The pedestal under our robot arm hides a column and its cables. We need its removable side panel: a technician should open it with the roof still on, undoing as few screws as possible.

Heights are from the deck, depths from the panel's outer face. Two shoulder screws stand in the deck, 90 mm apart and 36 mm deep; each has a 7 mm shoulder 2 mm high under an 11 mm head. The roof's underside is at 923.5 mm, with two M5 screw holes 160 mm apart and 16 mm deep. Both pairs are centred in the 252 mm opening between the neighbouring panels. The column's base plate begins 80 mm deep. The panel carries no load from the arm, only a person leaning on it. It's indoors, in view and painted. Two a machine make 400 a year.

Only the two roof screws should hold this panel, so its foot has to hook in. A 48 mm flange at the bottom turns inward and has two slots, 7.4 mm wide and open at the edge. They slide under the shoulder screws' heads. The 1.5 mm sheet leaves 0.5 mm under the 2 mm shoulders, enough for paint and for sliding by hand. The flange ends 32 mm short of the column's base plate.

A 30 mm lip at the top lies under the roof, with two 6.4 mm holes for M5 clinch nuts. With the screws out, the panel draws straight outward. It is 922.5 mm high, 1 mm less than the gap from deck to roof: at the full 923.5 mm, paint would make it bind. The roof screws close the gap.

The panel is 248 mm wide, which leaves a 2 mm seam on each side. It is laser-cut and bent from DC01, which folds cleanly at a 1.5 mm inside radius. The flanges at top and bottom stiffen only its ends. With flat sheet alone between them, a person leaning on its middle with 200 N would put about 500 MPa into it, and DC01 yields at 280 MPa at most, so the panel would fold in. Both long sides therefore have a 25 mm flange turned inward, ending 1.5 mm short of the bends at top and bottom. The same push then puts about 82 MPa into these side flanges and bends them by 1.2 mm. Under a hand 100 mm wide the sheet between them dishes by about 3 mm more, at about 106 MPa, and springs back, as DC01 yields at 140 MPa at least. Long cut edges are broken by 0.3 mm, as hands hold them whenever the panel comes off.

The part in CadQuery (millimetres):

```python
"""Shroud side. With its two roof screws out it draws straight outward, and opens the pedestal.
y runs up from the deck; the outer face is at z = 1.5, and depths run from it toward -z."""

import math
import cadquery as cq

CLINCH_HOLE = {4: 5.4, 5: 6.4}
EDGE = 0.3
SHORT_CUT = 50  # shorter cuts stay sharp: here the slots' sides and the flanges' ends, where no hand comes
RAIL = 90
DECK_T = 5
DECK_Z = RAIL + DECK_T
TOP_Z = 1020
SHEET = 1.5
SHEET_R = 1.5
LIP = 30
FLOOR_LIP = 48
SIDE_LIP = 25  # stiffens the long sides against a leaning person
RELIEF = 1.5  # between the side flanges and the bends at top and bottom
ROOF_PLAY = 1  # lets the painted panel slide out under the roof
SEAM = 2
CABINET_X, CABINET_L, CABINET_HALF, CABINET_H = -898, 597, 250, TOP_Z - DECK_Z
SHROUD_SEAM_X = -50
FLOOR_SCREW_Y = 214
ROOF_SCREW_Y = 234
SHROUD_SIDE_SCREWS = 45
PEG_SLOT = 7.4
ROOF_SIDE_SCREWS = 80

SHROUD_FRONT_X = CABINET_X + CABINET_L + SEAM
SHROUD_SIDE_L = SHROUD_SEAM_X - SEAM / 2 - SHROUD_FRONT_X
BEND = SHEET + SHEET_R
SHROUD_H = CABINET_H - SHEET - ROOF_PLAY


def flange(x, y, outward, width, lip):
    """A flange bent down from the wall's edge, whose middle is at x, y. lip: its depth from the outer face."""
    plane = cq.Plane(origin=(x, y, 0), xDir=(*outward, 0), normal=(outward[1], -outward[0], 0))
    c = math.sqrt(0.5)
    return (
        cq.Workplane(plane)
        .moveTo(0, 0)
        .lineTo(0, SHEET)
        .threePointArc((BEND * c, BEND * c - SHEET_R), (BEND, -SHEET_R))
        .lineTo(BEND, SHEET - lip)
        .lineTo(SHEET_R, SHEET - lip)
        .lineTo(SHEET_R, -SHEET_R)
        .threePointArc((SHEET_R * c, SHEET_R * c - SHEET_R), (0, 0))
        .close()
        .extrude(width / 2, both=True)
    )


half = SHROUD_SIDE_L / 2
flat, middle = half - BEND, SHROUD_H / 2  # the wall is flat between its side bends
reach = middle - BEND - RELIEF

side = (
    cq.Workplane("XY")
    .center(0, middle)
    .rect(2 * flat, SHROUD_H - 2 * BEND)
    .extrude(SHEET)
    .union(flange(-flat, middle, (-1, 0), 2 * reach, SIDE_LIP))
    .union(flange(flat, middle, (1, 0), 2 * reach, SIDE_LIP))
    .union(flange(0, BEND, (0, -1), SHROUD_SIDE_L, FLOOR_LIP))
    .union(flange(0, SHROUD_H - BEND, (0, 1), SHROUD_SIDE_L, LIP))
)

slot_z = SHEET - (CABINET_HALF - FLOOR_SCREW_Y + LIP / 2)
slots = (
    cq.Workplane("XZ")
    .pushPoints([(-SHROUD_SIDE_SCREWS, slot_z), (SHROUD_SIDE_SCREWS, slot_z)])
    .slot2D(LIP + PEG_SLOT, PEG_SLOT, 90)
    .extrude(-SHEET)
)

hole_z = SHEET - (CABINET_HALF - ROOF_SCREW_Y)
holes = (
    cq.Workplane("XZ", origin=(0, SHROUD_H, 0))
    .pushPoints([(-ROOF_SIDE_SCREWS, hole_z), (ROOF_SIDE_SCREWS, hole_z)])
    .circle(CLINCH_HOLE[5] / 2)
    .extrude(SHEET)
)

side = side.cut(slots).cut(holes)

# The long cuts are broken on both faces. Round holes stay sharp for their nuts and fittings
result = (
    side.edges()
    .filter(lambda e: e.Length() > SHORT_CUT and e.Center().z < -BEND)
    .chamfer(EDGE)
)
```
